Two million housings a year are needed for a single-use stopcock that carries water or saline at 3.1 bar and must show bubbles. From the crossing of port and valve axes, its soft oiled plug (2.6 mm cross-hole) measures 7.56 mm, widens 0.6° a side upward, seals 3.4 mm either way, rests its handle 6.5 above, and has a 6.8 mm foot with a 7.4 mm snap bead from 5.65 below. Along the outlet a spinning collar spans 5.4 to 18.0 mm, its 5.0 mm neck bore ending at 9.6 in a stop face that pulls with 68 N; the outlet is a male Luer cone, tip 3.925 to 3.990 mm, 2.1 mm or more past the collar, and the inlet a female Luer lock, mouth 4.270 to 4.315 mm, with a two-start thread, lead 5 mm, 7.8 mm over crests.

The plug squeezes this part for its whole life, so I mould it in polysulfone, which is clear and creeps little. The bore is 7.5 mm at the port axis, 0.06 under the stem, inside a 10.1 mm barrel with 1.3 mm of wall. Its rim at 6.5 mm seats the handle. A 7.0 mm lip ends 5.4 mm below the axis, so the bead snaps under it with 0.25 mm of play.

On the outlet, a 4.8 mm shank gives the collar 0.2 mm of clearance. A 5.2 mm ridge, its rear wall at 9.6, catches the stop face on 1.6 mm²: 43 MPa at 68 N. The cone's tip is 3.96 mm and stands 2.3 mm past the collar.

The lumen narrows from 2.6 to 2.0 mm, which keeps about 1 mm of wall at the tip and lets one pin draw out through the socket. The barrel is drafted both ways from the ports, where the mould parts.

CAD program (build123d, mm):

```python
"""Body."""

from math import radians, tan
from build123d import *

DRAFT, BORE_DRAFT = 1, 0.6
SLOPE, BORE_SLOPE = tan(radians(DRAFT)), tan(radians(BORE_DRAFT))
RIM_EDGE = 0.25
LUMEN_D = 2.6
OUTLET_D = 2
LUER_TAPER = 0.06
MOUTH_D, SOCKET_DEPTH, MOUTH_EDGE = 4.29, 11, 0.15
TIP_D = 3.96
CONE_LENGTH = 8.2
PITCH, STARTS, FLANK = 2.5, 2, 25
LEAD = PITCH * STARTS
LUG_D, LUG_ROOT_D, LUG_CREST, LUG_AT, LUG_LENGTH = 7.8, 6.6, 0.6, 0.6, 2.2
FEMALE_X, TIP_X = -16.3, 20.3
TUBE_D, TUBE_ROOT_D, TUBE_KNEE_X = 6.3, 5.5, -8.6
SHANK_D = 4.8
RIDGE_D, RIDGE_X, RIDGE_LAND = 5.2, 9.6, 0.6
BARREL_D = 10.1
BARREL_END_Z = 6.5  # above and below the ports
BORE_D, SEAL_END_Z, BARREL_MOUTH_D, LEAD_IN = 7.5, 3.4, 7.9, 0.5
LIP_D, LIP_TOP, LIP_BOTTOM = 7, -4.3, -5.4


def luer_thread(root_d, crest_d, crest, first, length):
    """Both ridges of a lock thread, along Z from 0 to length; one crosses +X at the height first."""
    foot_d = root_d + (root_d - crest_d) / 2
    foot = crest + abs(crest_d - foot_d) * tan(radians(FLANK))
    with BuildPart() as half_turn:
        with BuildSketch(Plane.XZ):
            Polygon((foot_d / 2, -foot / 2), (crest_d / 2, -crest / 2), (crest_d / 2, crest / 2), (foot_d / 2, foot / 2), align=None)
        sweep(path=Edge.make_helix(LEAD, PITCH, root_d / 2), is_frenet=True)
    with BuildPart() as thread:
        with Locations(*[(0, 0, first + n * PITCH) for n in range(-1, int(length / PITCH) + 1)]), PolarLocations(0, STARTS):
            add(half_turn.part)
        split(bisect_by=Plane.XY, keep=Keep.TOP)
        split(bisect_by=Plane.XY.offset(length), keep=Keep.BOTTOM)
    return thread.part


def bore_r(z):
    return BORE_D / 2 + z * BORE_SLOPE


def barrel_bore():
    """From below: room for the plug's bead, lip, sealing bore, and a mouth that clears the stem."""
    mouth_r, relief_z = BARREL_MOUTH_D / 2, SEAL_END_Z + LEAD_IN
    with BuildPart() as bore:
        with BuildSketch(Plane.XZ):
            Polygon((0, -BARREL_END_Z), (mouth_r, -BARREL_END_Z), (mouth_r - (BARREL_END_Z + LIP_BOTTOM) * SLOPE, LIP_BOTTOM),
                    (LIP_D / 2, LIP_BOTTOM), (LIP_D / 2, LIP_TOP - LEAD_IN), (bore_r(LIP_TOP), LIP_TOP), (bore_r(SEAL_END_Z), SEAL_END_Z),
                    (mouth_r - (BARREL_END_Z - relief_z) * BORE_SLOPE, relief_z), (mouth_r, BARREL_END_Z), (0, BARREL_END_Z), align=None)
        revolve(axis=Axis.Z)
    return bore.part


def port_bores():
    """The female Luer socket and the lumens of both ports."""
    floor_x, floor_r = FEMALE_X + SOCKET_DEPTH, (MOUTH_D - SOCKET_DEPTH * LUER_TAPER) / 2
    with BuildPart() as bores:
        with BuildSketch():
            Polygon((FEMALE_X, 0), (TIP_X, 0), (TIP_X, OUTLET_D / 2), (TIP_X - CONE_LENGTH, OUTLET_D / 2 + CONE_LENGTH * BORE_SLOPE),
                    (BARREL_D / 2, LUMEN_D / 2), (floor_x + LEAD_IN, LUMEN_D / 2), (floor_x, floor_r),
                    (FEMALE_X + MOUTH_EDGE, (MOUTH_D - MOUTH_EDGE * LUER_TAPER) / 2), (FEMALE_X, MOUTH_D / 2 + MOUTH_EDGE), align=None)
        revolve(axis=Axis.X)
    return bores.part


barrel_r, depth, lug_end = BARREL_D / 2, BARREL_END_Z, FEMALE_X + LUG_LENGTH
with BuildPart() as body:
    # Barrel
    with BuildSketch(Plane.XZ) as barrel:
        Polygon((0, -depth), (barrel_r + depth * BORE_SLOPE, -depth), (barrel_r - depth * BORE_SLOPE, depth), (0, depth), align=None)
        fillet(barrel.vertices().sort_by(Axis.X)[2], RIM_EDGE)
    revolve(axis=Axis.Z)
    # Male cone, ramp, ridge and shank; female tube and the root of its thread
    with BuildSketch(Plane.XZ) as ports:
        Polygon((FEMALE_X, 0), (TIP_X, 0), (TIP_X, TIP_D / 2), (TIP_X - CONE_LENGTH, (TIP_D + CONE_LENGTH * LUER_TAPER) / 2),
                (RIDGE_X + RIDGE_LAND, RIDGE_D / 2), (RIDGE_X, RIDGE_D / 2), (RIDGE_X, SHANK_D / 2), (0, SHANK_D / 2),
                (-BORE_D / 2, TUBE_ROOT_D / 2), (TUBE_KNEE_X, TUBE_D / 2), (lug_end, TUBE_D / 2),
                (lug_end, LUG_ROOT_D / 2), (FEMALE_X, LUG_ROOT_D / 2), align=None)
        fillet(ports.vertices().group_by(Axis.X)[-1].sort_by(Axis.Y)[-1], RIM_EDGE)
    revolve(axis=Axis.X)
    fillet(body.edges().filter_by(GeomType.BSPLINE), RIM_EDGE)
    # The draft runs both ways from the ports
    split(bisect_by=Plane.XY)
    mirror(about=Plane.XY)
    # Lock thread and bores
    with Locations(Plane.YZ.offset(FEMALE_X)):
        add(luer_thread(LUG_ROOT_D, LUG_D, LUG_CREST, LUG_AT, LUG_LENGTH))
    add(barrel_bore(), mode=Mode.SUBTRACT)
    add(port_bores(), mode=Mode.SUBTRACT)

result = body.part
```
